- Houses the bearings at each end of a sprayer boom's lift arms.
- It turns between two lugs 75 mm apart, on a clamped sleeve 24.9 mm in diameter and 74.6 mm long.
- A flanged plastic bush goes into each end: 25 mm bore, 28 mm seat, 21.5 mm long overall, with a flange 35 mm across and 1.5 mm thick.
- The arms are 50 mm wide on one frame and 36 mm over their two plates on the other. Their holes will be cut to suit this piece.
- Worst load: 40 kN across the axis, with the boom at full height.
- Slow swinging through 66°, outdoors in mud.
- 1,200 a year.

The length follows from the sleeve. 71 mm of boss and two 1.5 mm flanges make 74 mm, so the joint keeps 0.6 mm of end play when the bolt clamps the 74.6 mm sleeve.

The boss is turned from S355 bar, which welds readily to the arms, and bored right through, to 28 mm when finished. A 40 mm outside diameter leaves a 6 mm wall and backs the whole 35 mm flange. It stands 10.5 mm proud of each side of the wider arm, enough for a fillet weld all round. The boss backs 20 mm of each bush, so the two share the load at 40,000 N / (2 × 20 × 25 mm²) = 40 MPa. They go in after welding and painting, because the heat would spoil them. The welds lie over their seats and pull the 6 mm wall in, so the bore starts at 27.5 mm, is reamed to 28 H7 once the boss is welded into its arm, and is masked from the paint. The model shows the reamed bore, so the boss must be turned to 27.5 mm and not to the model's 28 mm.

The model, in CadQuery:

```python
"""Arm boss."""

import cadquery as cq

ARM_BOSS = 40
ARM_BOSS_L = 71
BUSHES = {20: (23, 21.5, 30, 1.5), 25: (28, 21.5, 35, 1.5), 30: (34, 26, 42, 2), 40: (44, 30, 52, 2)}  # seat, length, flange


def turned(d, length, bore):
    """A bored boss along z, about its middle."""
    return cq.Workplane("XY").circle(d / 2).circle(bore / 2).extrude(length / 2, both=True)


def make_arm_boss():
    return turned(ARM_BOSS, ARM_BOSS_L, BUSHES[25][0])


result = make_arm_boss()
```
